Below the deck of a small vehicle, a panel closes each end and wraps round to the wheels. Datum: on the floor midway between the axles; y toward this end, in mm.

- Outline to match the body above: 780 wide, end face at y 660, upright corners of radius 95.
- Deck underside at z 432. It has M5 threads at x −250, 0 and 250, y 622, reached only from below, and 5.5 holes at x ±352, y 485, reached from above.
- Tyres 400 x 100, centred at x ±345, y 410, z 200; they rise 25, and move 2 inward as they do. Their shoulders are rounded: 45 from the middle, the radius is 186. The front pair also steers about x ±270, toeing out by up to 26 degrees and in by up to 20.
- Side panels end at y 409.5.
- A chin strip is welded on: from z 200 on the end face it leans in by 12 down to z 158.
- Two lamps for 22.3 holes at x ±222, z 372.
- Spray, stones, kicks.
- 200 a year.

A single sheet of 1.9 mm 5052 covers the end, both corners and the strips over the wheels. It is laser cut, folded, rolled to the 95 mm corners and painted, all without a press tool.

The wheel arch has a radius of 216 mm, 16 mm outside the tyre at rest. The tyre stands 5 mm out past the panel, so when it rises its rounded shoulder passes the arch's edge, whose top is at z 416: 225 + 186 = 411 leaves 5 mm, and steering takes that down to 3 mm. A tyre with square shoulders would strike the panel. Above the axle only 16 mm of panel remains, which would be floppy alone. A 52 mm flange folded inward stiffens it and meets the deck. Its underside is at z 430, and the risen tyre reaches 425.

The flange is cut into three pieces, one on the end and one over each wheel, because an edge that runs round a corner cannot be folded. The end flange has plain 5.5 mm holes for screws from below. Those over the wheels have 6.4 mm holes for pressed-in nuts, since their screws come from above.

The model, in FreeCAD:

```python
"""Skirt end."""

import math
import FreeCAD as App
import Part
from FreeCAD import Vector

SKIN = 1.9
SKIN_R = 2  # inside radius of its bends
CLEAR = {3: 3.4, 4: 4.5, 5: 5.5, 6: 6.6, 8: 9, 10: 10.2, 12: 12.2}  # screw holes
CLINCH = {4: (5.4, 7.9, 2), 5: (6.4, 8.7, 2), 6: (8.7, 11, 4)}  # hole, body, height
PANEL_HOLE = 22.3  # IEC 60947-5-1 push-button hole; the lamps fit it
EDGE_BREAK = 0.3  # chamfer on the cut edges of the large sheets that a hand meets; small ones are tumbled
BODY_W = 780
BODY_L = 1320
CORNER_R = 95
BELT_Z = 432
SIDE_X, END_Y = BODY_W / 2, BODY_L / 2
WHEELBASE = 820
AXLE_Y = WHEELBASE / 2
TYRE_D = 400
AXLE_Z = TYRE_D / 2
SKIRT_Z, ARCH_R, CHIN_H, CHIN_IN, SKIRT_FLANGE = 158, 216, 42, 12, 52
SKIRT_SCREW_IN, ARCH_SCREW_Y = 38, 75  # over each wheel both panels are screwed to the deck, this far from the axle
END_SCREWS = [(x, b * (END_Y - SKIRT_SCREW_IN)) for b in (-1, 1) for x in (-250, 0, 250)]  # from below: the body stands over them
WING_SCREWS = [(a * (SIDE_X - SKIRT_SCREW_IN), b * (AXLE_Y + ARCH_SCREW_Y)) for b in (1, -1) for a in (-1, 1)]
LAMP_X = 222
LAMP_Z = 372
SIGNS = (-1, 1)

CORNER_X, CORNER_Y = SIDE_X - CORNER_R, END_Y - CORNER_R  # axis of the rounded corner


def block(p, q):
    """A box between two opposite corners."""
    low = Vector(*[min(c) for c in zip(p, q)])
    return Part.makeBox(*[abs(c - d) for c, d in zip(p, q)], low)


def folded(length, t, r):
    """A flange along X, centred: its outer face is at y = 0, its top at z = 0, and it reaches towards -Y."""
    drop, bend = t + r + 2, r + t
    s = math.sqrt(0.5)

    def at(y, z):
        return Vector(-length / 2, y, z)

    section = Part.Wire([
        Part.makeLine(at(0, -drop), at(0, -bend)),
        Part.Arc(at(0, -bend), at(-bend + bend * s, -bend + bend * s), at(-bend, 0)).toShape(),
        Part.makeLine(at(-bend, 0), at(-SKIRT_FLANGE, 0)),
        Part.makeLine(at(-SKIRT_FLANGE, 0), at(-SKIRT_FLANGE, -t)),
        Part.makeLine(at(-SKIRT_FLANGE, -t), at(-bend, -t)),
        Part.Arc(at(-bend, -t), at(-bend + r * s, -bend + r * s), at(-t, -bend)).toShape(),
        Part.makeLine(at(-t, -bend), at(-t, -drop)),
        Part.makeLine(at(-t, -drop), at(0, -drop)),
    ])
    return Part.Face(section).extrude(Vector(length, 0, 0))


def under(rays, a):
    """What lies below level rays (x, y, z) from the axis of a corner."""
    sections = []
    for d in (60, 100):
        points = [Vector(a * (CORNER_X + d * x), CORNER_Y + d * y, z) for x, y, z in rays]
        curve = Part.BSplineCurve()
        curve.interpolate(Points=points, Parameters=[float(i) for i in range(len(points))])
        first, last = points[0], points[-1]
        floor = SKIRT_Z - 10
        rest = Part.makePolygon([last, Vector(last.x, last.y, floor), Vector(first.x, first.y, floor), first])
        sections.append(Part.Wire([curve.toShape()] + rest.Edges))
    return Part.makeLoft(sections, True, True)


def corner(a):
    """A rounded corner of the skirt, its lower edges cut square to the sheet."""
    r, steps = CORNER_R - SKIN, 40
    base, height = Vector(a * CORNER_X, CORNER_Y, SKIRT_Z), BELT_Z - SKIRT_Z
    ring = Part.makeCylinder(CORNER_R, height, base).cut(Part.makeCylinder(r, height, base))
    ring = ring.common(block((a * CORNER_X, CORNER_Y, SKIRT_Z), (a * (SIDE_X + 5), END_Y + 5, BELT_Z)))

    arch = []
    start = math.acos((CORNER_Y - AXLE_Y) / ARCH_R)
    for i in range(steps + 1):
        turn = start * (1 - i / steps)
        angle = math.asin((AXLE_Y + ARCH_R * math.cos(turn) - CORNER_Y) / r)
        arch.append((1, math.tan(angle), AXLE_Z + ARCH_R * math.sin(turn)))

    chin = []
    chin_y = END_Y - SKIN - CHIN_IN
    start = math.asin((chin_y - 4 * CHIN_IN / CHIN_H - CORNER_Y) / r)
    for i in range(steps + 1):
        angle = start + (math.pi / 2 - start) * i / steps
        z = SKIRT_Z + (CORNER_Y + r * math.sin(angle) - chin_y) * CHIN_H / CHIN_IN
        chin.append((math.cos(angle) / math.sin(angle), 1, z))

    return ring.cut(under(arch, a)).cut(under(chin, a))


def broken(sheet, edge, t=SKIN):
    """A sheet with its cut edges chamfered on both faces. Round holes, which their fittings cover, stay square."""
    cuts, skins = [], []
    for face in sheet.Faces:
        is_cut = 2 * face.Area < t * sum(e.Length for e in face.Edges)
        (cuts if is_cut else skins).append(face)
    rims = [e for face in cuts for e in face.Edges if len(e.Vertexes) > 1]
    return sheet.makeChamfer(edge, [e for face in skins for e in face.Edges if any(e.isSame(rim) for rim in rims)])


edge = EDGE_BREAK

half, wing, drop = SIDE_X - CORNER_R - 10, END_Y - CORNER_R - 10 - AXLE_Y, SKIN + SKIN_R + 2

walls = [block((-CORNER_X, END_Y - SKIN, SKIRT_Z + CHIN_H), (CORNER_X, END_Y, BELT_Z))]
opening = Part.makeCylinder(ARCH_R, BODY_W + 20, Vector(-SIDE_X - 10, AXLE_Y, AXLE_Z), Vector(1, 0, 0))
for a in SIGNS:
    side = block((a * (SIDE_X - SKIN), AXLE_Y, AXLE_Z), (a * SIDE_X, CORNER_Y, BELT_Z))
    walls += [side.cut(opening), corner(a)]
skirt = walls[0].multiFuse(walls[1:]).removeSplitter()

# reliefs beside the flange
skirt = skirt.cut(block((-half - 3, END_Y - 5, BELT_Z - drop), (half + 3, END_Y + 5, BELT_Z)))
flange = folded(2 * half, SKIN, SKIN_R)
flanges = [flange.translated(Vector(0, END_Y, BELT_Z))]
for a in SIGNS:  # the flanges of the two wings over the wheels
    skirt = skirt.cut(block((a * SIDE_X - 5, AXLE_Y - wing - 3, BELT_Z - drop), (a * SIDE_X + 5, AXLE_Y + wing + 3, BELT_Z)))
    flange = folded(wing, SKIN, SKIN_R)
    flange.Placement = App.Placement(Vector(a * SIDE_X, AXLE_Y + wing / 2, BELT_Z), App.Rotation(Vector(0, 0, 1), -90 * a))
    flanges.append(flange)
skirt = skirt.multiFuse(flanges).removeSplitter()

holes = [Part.makeCylinder(CLEAR[5] / 2, 3 * SKIN, Vector(x, y, BELT_Z - 2 * SKIN)) for x, y in END_SCREWS[3:]]
holes += [Part.makeCylinder(CLINCH[5][0] / 2, 3 * SKIN, Vector(x, y, BELT_Z - 2 * SKIN)) for x, y in WING_SCREWS[:2]]
holes += [Part.makeCylinder(PANEL_HOLE / 2, 3 * SKIN, Vector(a * LAMP_X, END_Y - 2 * SKIN, LAMP_Z), Vector(0, 1, 0)) for a in SIGNS]
skirt = skirt.cut(holes).removeSplitter()

result = broken(skirt.Solids[0], edge)
Part.show(result)
```
